Design the disc that joins the shaft, magnet ring and wheel of a small outer-rotor motor; 600 are made a year. Distances z run outward along the axle. The shaft's seat is 6.03 mm and its head stops at z = 24.5. The outer bearing ends at z = 20.5, where only its inner ring, 8.2 mm across, may be touched; the windings end at 20.4. The magnet ring is 40 mm outside and 38 inside, ends at z = 23, and must run 0.3 mm clear of the stator. The wheel's rim lies on z = 24.5, with four screw holes at radius 15.3 every 90 degrees and two 4 mm bosses at radius 9.5, at 45 and 225 degrees, that reach in to z = 22. It passes on 0.09 N m and a wheel load of 50 N.

With a 0.3 mm air gap, the magnet ring has to run true to the shaft. So the bore, the nose and the ring's spigot are turned in one chucking, from aluminium 6061, which is light and takes fine threads.

The spigot is 37.96 mm across and 1.7 long, for bonding into the ring, and a 40 mm flange 1.5 mm thick stops the ring at z = 23. The disc's underside lies at z = 21.3, which leaves 0.9 mm to the windings. Only an 8 mm nose reaches down to z = 20.5, so it meets the bearing's inner ring and nothing else.

The disc is 3.2 mm thick, enough for four M2 threads right through. Two 4.5 mm holes take the rim's bosses. If those alone carried the peak torque, each would see 0.09 / (2 x 0.0095) = 4.7 N.

CAD program (CadQuery, mm):

```python
"""Rotor hub."""

import math
import cadquery as cq

M2 = 2
EDGE = 0.3  # broken edges and lead-ins
TUBE_TOP = 20.5
BEARING_ID = 6
ROTOR_D = 40
RING_TOP = 23
HUB_UNDER, HUB_TOP, HUB_NOSE_D, HUB_SPIGOT_D = 21.3, 24.5, 8, 37.96
DRIVE_R, DRIVE_HOLE = 9.5, 4.5
STUD_R = 15.3

bore_r, spigot_r, rotor_r = BEARING_ID / 2, HUB_SPIGOT_D / 2, ROTOR_D / 2
hub = (
    cq.Workplane("XZ")
    .polyline([
        (bore_r, TUBE_TOP), (HUB_NOSE_D / 2, TUBE_TOP), (HUB_NOSE_D / 2, HUB_UNDER),
        (spigot_r - EDGE, HUB_UNDER), (spigot_r, HUB_UNDER + EDGE), (spigot_r, RING_TOP),
        (rotor_r, RING_TOP), (rotor_r, HUB_TOP - EDGE), (rotor_r - EDGE, HUB_TOP),
        (bore_r + EDGE, HUB_TOP), (bore_r, HUB_TOP - EDGE),
    ])
    .close()
    .revolve(360, (0, 0), (0, 1))
)
for r, start, count, d in ((STUD_R, 0, 4, M2), (DRIVE_R, 45, 2, DRIVE_HOLE)):
    holes = cq.Workplane("XY").polarArray(r, start, 360, count).circle(d / 2).extrude(HUB_TOP + 1)
    hub = hub.cut(holes)

result = hub
```
